- For: the top serving level of a restaurant robot; 2,000 a year.
- Holds: 10 kg of dishes, among them a 270 mm plate lying flat. It must keep a spilled 0.3 litre glass on board, and keep dishes from sliding off front or rear when the robot brakes, at 1.8 m/s².
- Sits on: a flat plate, 320 mm wide and 344 long, with M4 threads at ±125 across and ±150 along from its centre. Four M5 button heads stand 2.75 mm high on it, at ±148 across and 84 and 114 mm behind its centre. A loose rubber mat will cover the tray's floor.
- Room: 370 mm between two uprights; 450 mm long at most; nothing more than 28 mm above the plate.
- Guests reach in from both ends. It is wiped with detergent many times a day and meets hot crockery and grease.

The uprights allow 370 mm, so the tray is 364 wide, 3 mm clear on each side, and 430 long. Its sunken floor is flat over 290 × 356 mm and lies 18 mm below the rim, which takes all the height allowed. The plate lies flat, and 0.3 litre stands only about 3 mm deep. That holds while the robot stands on a level floor.

When it brakes at 1.8 m/s², the liquid's surface tilts by 10° and, between these sloping sides, would need a rim over 22 mm above the mat. A rim 9 mm above the floor would keep no more than a tenth of the spill. This one stands 16 mm above a 2 mm mat and holds about half of it, without the surge as the liquid runs forward. So the tray does not keep a whole spill on board when the robot brakes. Steeper sides, and a floor sunk until it just clears the bolt heads, would give 20 mm above the mat. That barely covers the tilt and leaves nothing for the surge, so no rim within the 28 mm is a cure. The lead engineer must choose: ask the buyer for more than 28 mm, with the rim's height set by braking trials with 0.3 litre, or have the robot drive slower and brake more gently with drinks on board, proved by the same trials. Until then a spill must be wiped up before the robot drives on, and a glass that tips over on the way is not held.

The sides slope, which makes wiping easy. They also hold back dishes at front and rear: they rise at 37°, and braking alone pushes a dish that rests against them up no slope steeper than 10°. A dish that slides there first brings speed with it: without any grip, 100 mm of sliding would carry it 24 mm up, over the rim. So the mat must keep the dishes from sliding, which takes a friction coefficient of at least 0.19. Whether it does so when wet or greasy is to be tested in the braking trials, with dishes on board.

PC-ABS, moulded with 3 mm walls, copes with warm crockery better than plain ABS. Stiffness comes from underneath: a grid of five ribs each way, of which the lengthwise ones rest on the plate 28 mm below the rim.

The screws sit in wells under the mat, out of the food's way. Diagonally they are 390 mm apart, so their holes are 5 mm for M4, to take up the scatter of shrinkage. The screws' heads cover them; their tightness to spills is to be tested.

The part in FreeCAD (millimetres):

```python
"""Upper tray. z = 0 is the top of the rim, so the plate lies at z = -28; x runs across, y along."""

import math
import FreeCAD as App
import Part
from FreeCAD import Vector

SIDES = (1, -1)  # left, right
DRAFT = math.tan(math.radians(1))
WALL = 3
WELL_D = 9
WELL_HOLE = 5  # the screws stand 390 apart: room for the scatter of the shrinkage
TRAY_W, TRAY_L, TRAY_R = 364, 430, 78
TRAY_SKIRT, DISH_DEPTH, RIM_FLAT, DISH_INSET, TRAY_H = 25, 18, 8, 32, 28  # the rim takes all the height allowed above the plate, against spills
TRAY_SCREW, TRAY_FLOOR, RIBS_X, RIBS_Y = (125, 150), 4, (-112, -56, 0, 56, 112), (-150, -75, 0, 75, 150)


def four(x, y):
    return [(i * x, k * y) for i in SIDES for k in SIDES]


def outline(growth, z):
    """The tray's outline at height z, set out by growth."""
    x, y, r = TRAY_W / 2 - TRAY_R, TRAY_L / 2 - TRAY_R, TRAY_R + growth
    corners = []
    for i, k, start in ((1, -1, -90), (1, 1, 0), (-1, 1, 90), (-1, -1, 180)):
        angles = [math.radians(start + turn) for turn in (0, 45, 90)]
        corners.append([Vector(i * x + r * math.cos(a), k * y + r * math.sin(a), z) for a in angles])
    edges = []
    for k, (start, middle, end) in enumerate(corners):
        edges.append(Part.LineSegment(corners[k - 1][2], start).toShape())
        edges.append(Part.Arc(start, middle, end).toShape())
    return Part.Wire(edges)


def skin(start, corner, reach, wall=0):
    """A body lofted from start to corner, both (z, growth), and rounded there into a flat end. With a wall it is the room inside, which runs past the open end at the start."""
    start, corner = Vector(start[1], start[0], 0), Vector(corner[1], corner[0], 0)
    hand = math.copysign(1, corner.y - start.y)
    a, b = (corner - start).normalize(), Vector(-1, 0, 0)
    start = start + Vector(-a.y, a.x, 0) * (hand * wall)
    corner = corner + Vector(-a.y - b.y, a.x + b.x, 0) * (hand * wall / (1 + a.dot(b)))
    if wall:
        start = start - a * 1.5
    half = math.atan2(a.cross(b).z, a.dot(b)) / 2
    reach -= hand * wall * math.tan(half)
    first, last = corner - a * reach, corner + b * reach
    rounding = []
    for t in (0, 0.2, 0.4, 0.6, 0.8, 1):
        u, v, w = (1 - t) ** 2, 2 * math.cos(half) * t * (1 - t), t * t
        rounding.append((first * u + corner * v + last * w) * (1 / (u + v + w)))
    faces = [Part.Face(outline(p.x, p.y)) for p in (start, last)]
    faces += Part.makeLoft([outline(p.x, p.y) for p in (start, first)], False, True).Faces
    faces += Part.makeLoft([outline(p.x, p.y) for p in rounding], False, False).Faces
    shell = Part.makeCompound(faces)
    shell.sewShape()
    return Part.Solid(shell.Shells[0])


def pin(x, y, z0, z1, d):
    """A round boss or core pin that is d across at its tip z1 and widens toward z0, above it."""
    height = z0 - z1
    return Part.makeCone(d / 2 + DRAFT * height, d / 2, height, Vector(x, y, z0), Vector(0, 0, -1))


def well(x, y, mouth, seat):
    """The hollow that sinks a screw's head to its seat."""
    return pin(x, y, mouth + 3, seat, WELL_D)


def bores(places, d, z0=-500, z1=500):
    return [Part.makeCylinder(d / 2, z1 - z0, Vector(x, y, z0)) for x, y in places]


def rib(length, root, z0, z1, middle, along_x):
    """A rib that has its size at z0 and narrows toward z1."""
    width, depth = (length, root) if along_x else (root, length)
    sections = []
    for z in (z0, z1):
        inset = DRAFT * abs(z - z0)
        x, y = width / 2 - inset, depth / 2 - inset
        points = [Vector(middle[0] + i * x, middle[1] + k * y, z) for i, k in ((1, -1), (1, 1), (-1, 1), (-1, -1))]
        sections.append(Part.makePolygon(points + points[:1]))
    return Part.makeLoft(sections, True, True)


def tray_body(wall=0):
    dish = skin((2, 3 - RIM_FLAT), (-DISH_DEPTH, -DISH_INSET), 5, -wall)
    body = skin((-TRAY_SKIRT, 0), (0, -1), 4, wall)
    return body.cut(dish)


root = -DISH_DEPTH - WALL + 1
part = tray_body().cut(tray_body(WALL))
ribs = [rib(2 * RIBS_Y[-1] + 30, 1.8, root, -TRAY_H, (x, 0), False) for x in RIBS_X]
ribs += [rib(2 * RIBS_X[-1], 1.8, root, 0.5 - TRAY_H, (0, y), True) for y in RIBS_Y]
pins = [pin(x, y, root, -TRAY_H, WELL_D + 1.4 * WALL) for x, y in four(*TRAY_SCREW)]
part = part.multiFuse(ribs + pins).removeSplitter()
wells = [well(x, y, -DISH_DEPTH, TRAY_FLOOR - TRAY_H) for x, y in four(*TRAY_SCREW)]
part = part.cut(wells)
part = part.cut(bores(four(*TRAY_SCREW), WELL_HOLE))

result = part
Part.show(result)
```
